The hub of a six-rotor spraying drone is a sandwich: six arm seats and six posts between two plates 48 mm apart. Design the top plate. Positions are from the hub's centre; arms lie at 0°, 60° and so on.

- Each seat has M4 threads at radii 110 and 172, 23.5 mm either side of the arm line, and an M4 key screw on the line at radius 110.
- Posts: M4 at radius 162, midway between arms.
- Three M3 standoffs stand on top at radius 94, at 30°, 150° and 270°.
- Leads rise through the middle, out to radius 82.
- Each arm's bending, 107 N m at full thrust, reaches the plates as a couple.
- The canopy is lowered over the plate. Studs inside it come to 174 mm from the centre midway between arms; its wall leaves 187 mm on the arm lines.
- Wet with spray and fertiliser. 200 a year.

The couple is 107 N m over 50.3 mm between plate centres, so 2.1 kN in the plane of the plate for each arm. Four seat screws share it at about 530 N each. In 2.28 mm sheet that is 58 MPa under a 4 mm screw, which 7075-T6 carries easily.

Everything is a flat outline with plain holes, so the plate is laser cut and then anodised against the spray. The threads are all in the neighbours.

The outline has twelve sides: 181 mm to the arm flats and 171 mm to the flats between. That leaves 9 mm from the outermost screw centres to the edge, and 3 mm to the canopy's studs as they pass. The 168 mm hatch clears the leads. Six 48 × 32 mm windows over the seats, between the screw rows, save about 50 g.

CAD program (CadQuery, mm):

```python
"""Upper plate."""

from math import cos, radians, sin
import cadquery as cq

ARM_ANGLES = range(0, 360, 60)
SIDE_ANGLES = range(30, 360, 60)  # the flats between the arms
CLEAR = {3: 3.4, 4: 4.5, 5: 5.5, 6: 6.6}  # clearance holes
PLATE_T = 2.28
PLATE_ARM = 181
UPPER_SIDE = 171
PLATE_CORNER = 20
HATCH_D = 168  # opening in the upper plate
WINDOW_R, WINDOW_W, WINDOW_L = 141, 32, 48  # lightening windows over the seats
SEAT_RS = (110, 172)
SEAT_BOLT_Y = 23.5
POST_R = 162
DECK_POST_R = 94
DECK_POST_ANGLES = (30, 150, 270)


def polar(r, angle, offset=0):
    a = radians(angle)
    return r * cos(a) - offset * sin(a), r * sin(a) + offset * cos(a)


def twelve_sides(to_arm, to_side, corner, thickness):
    half = (to_side - to_arm * cos(radians(30))) / sin(radians(30))  # half an arm flat
    points = [polar(to_arm, a, y) for a in ARM_ANGLES for y in (-half, half)]
    return cq.Workplane("XY").polyline(points).close().extrude(thickness).edges("|Z").fillet(corner)


SEAT_BOLTS = [polar(r, a, y) for a in ARM_ANGLES for r in SEAT_RS for y in (-SEAT_BOLT_Y, SEAT_BOLT_Y)]
POST_BOLTS = [polar(POST_R, a) for a in SIDE_ANGLES]
KEY_BOLTS = [polar(SEAT_RS[0], a) for a in ARM_ANGLES]
DECK_BOLTS = [polar(DECK_POST_R, a) for a in DECK_POST_ANGLES]

plate = (
    twelve_sides(PLATE_ARM, UPPER_SIDE, PLATE_CORNER, PLATE_T)
    .faces(">Z")
    .workplane(origin=(0, 0, 0))
    .hole(HATCH_D)
    .polarArray(WINDOW_R, 0, 360, len(ARM_ANGLES))
    .slot2D(WINDOW_L, WINDOW_W)
    .cutThruAll()
    .pushPoints(SEAT_BOLTS + POST_BOLTS + KEY_BOLTS)
    .hole(CLEAR[4])
    .pushPoints(DECK_BOLTS)
    .hole(CLEAR[3])
)

result = plate
```
